A slide switch starts and stops a toy robot. It lies in an open pocket and needs a lid that holds it there under a child's finger, about 4 N. Datum: back of the mounting plate at axle height; x across, y up, z forward, in mm.

- Switch body: 12.7 high, 6.9 wide, centred at (-13.9, 55.1), top at z 14.2.
- Lever: 4 high, 3 wide, stands 4 proud and travels 4.
- Pocket: three walls up to z 14.2, outer faces at x -19, y 47.2 and y 69.2. The fourth side is the cell bay, whose lid has its edge at x -7.35.
- One 2.2 x 9.5 mm tapping screw comes from behind at (-13.9, 64.3), through a seat that ends at z 3.3. Its head bears at z 2.
- One 1.1 mm lead leaves forward at x -10.1, near the top edge. Another comes from the cell bay, through a notch in the bay's wall from y 52.3 to 55.6.
- 100,000 a year.

The switch's top is level with the pocket's walls, so a flat lid can rest on both. I mould it in ABS, 12.6 x 22 mm and 1.3 mm thick. It overhangs the pocket's outer wall by 1.2 mm and stops 0.25 mm short of the cell's lid.

The lever sweeps 8 x 3 mm; its window is 8.6 x 3.8 mm. Two ribs reach 3 mm down beside the switch and above it, with 0.1 mm of clearance. They steady it when the lever is pushed up or sideways.

A single post runs down to z 3.3 and meets the screw's seat. It is 4.5 mm across at its end, with a 1.7 mm pilot that stops under the lid, so the front stays closed. A 2 mm notch in the top edge lets the lead out. Window and notch go straight through, and the mould needs no slides.

The model, in CadQuery:

```python
"""Switch cover. A flat lid, screwed from behind, which holds the switch down in its pocket."""

from math import radians, tan
import cadquery as cq

SLIP = 0.1  # clearance of a slip fit
DRAFT = 0.6
WALL = 1.5
CASE_H = 14
LEAD_HOLE = 2
LEAD_NOTCH = (52.3, 55.6)  # from the cell bay to the switch
PILOT_D = 1.7
BOSS_D = 4.5
PILOT_L = 7
SINK_BOSS_H = 3.3
SWITCH_COVER_X, SWITCH_COVER_Y, SWITCH_WALL = (-20.2, -7.6), (47.2, 69.2), 1.3
SWITCH_AT = (sum(SWITCH_COVER_X) / 2, 55.1)
SWITCH_L = 12.7
SWITCH_W = 6.9
SWITCH_TRAVEL = 4
LEVER = (4, 3, 4)
SWITCH_SCREW = (SWITCH_AT[0], 64.3)
SWITCH_LEAD_X = -10.1


def slope(height, draft=DRAFT):
    return abs(height) * tan(radians(draft))


def block(xs, ys, z0, z1):
    """A rib or pocket with these sizes."""
    return cq.Workplane("XY", origin=(xs[0], ys[0], min(z0, z1))).box(
        xs[1] - xs[0], ys[1] - ys[0], abs(z1 - z0), centered=False
    )


def turned(at, points):
    """A boss or hole with this profile of (radius, z), turned about the upright axis at this place."""
    return (
        cq.Workplane("XZ", origin=(*at, 0))
        .polyline(points)
        .close()
        .revolve(360, (0, 0, 0), (0, 1, 0))
    )


def both(width, middle=0):
    return middle - width / 2, middle + width / 2


y1, front = SWITCH_COVER_Y[1], CASE_H + WALL
inside = front - SWITCH_WALL

cover = (
    cq.Workplane("XY", origin=(sum(SWITCH_COVER_X) / 2, sum(SWITCH_COVER_Y) / 2, inside))
    .sketch()
    .rect(SWITCH_COVER_X[1] - SWITCH_COVER_X[0], SWITCH_COVER_Y[1] - SWITCH_COVER_Y[0])
    .vertices()
    .fillet(0.4)
    .finalize()
    .extrude(SWITCH_WALL, taper=3)
)

# ribs round the switch
cover = cover.union(
    block((SWITCH_AT[0] + SWITCH_W / 2 + SLIP, SWITCH_COVER_X[1] - SLIP), both(1.2, LEAD_NOTCH[1] + 2), inside, inside - 3)
).union(
    block(both(1.2, SWITCH_AT[0]), (SWITCH_AT[1] + SWITCH_L / 2 + SLIP, SWITCH_SCREW[1]), inside, inside - 3)
)

boss = turned(
    SWITCH_SCREW,
    [
        (0, SINK_BOSS_H),
        (BOSS_D / 2, SINK_BOSS_H),
        (BOSS_D / 2 + slope(inside - SINK_BOSS_H), inside),
        (0, inside),
    ],
)

# The hole in which a tapping screw cuts its thread. Beyond the full thread it narrows, takes the screw's point and cores the boss.
grip = SINK_BOSS_H + PILOT_L
pilot = turned(
    SWITCH_SCREW,
    [
        (0, SINK_BOSS_H),
        (PILOT_D / 2, SINK_BOSS_H),
        (PILOT_D / 2, grip),
        (PILOT_D / 2 - slope(inside - grip), inside),
        (0, inside),
    ],
)
cover = cover.union(boss).cut(pilot)

cover = cover.cut(
    block(both(LEVER[1] + 0.8, SWITCH_AT[0]), both(LEVER[0] + SWITCH_TRAVEL + 0.6, SWITCH_AT[1]), front, inside)
).cut(
    block(both(LEAD_HOLE, SWITCH_LEAD_X), (y1 - 3.4, y1 + 1), front, inside)
)

result = cover
```
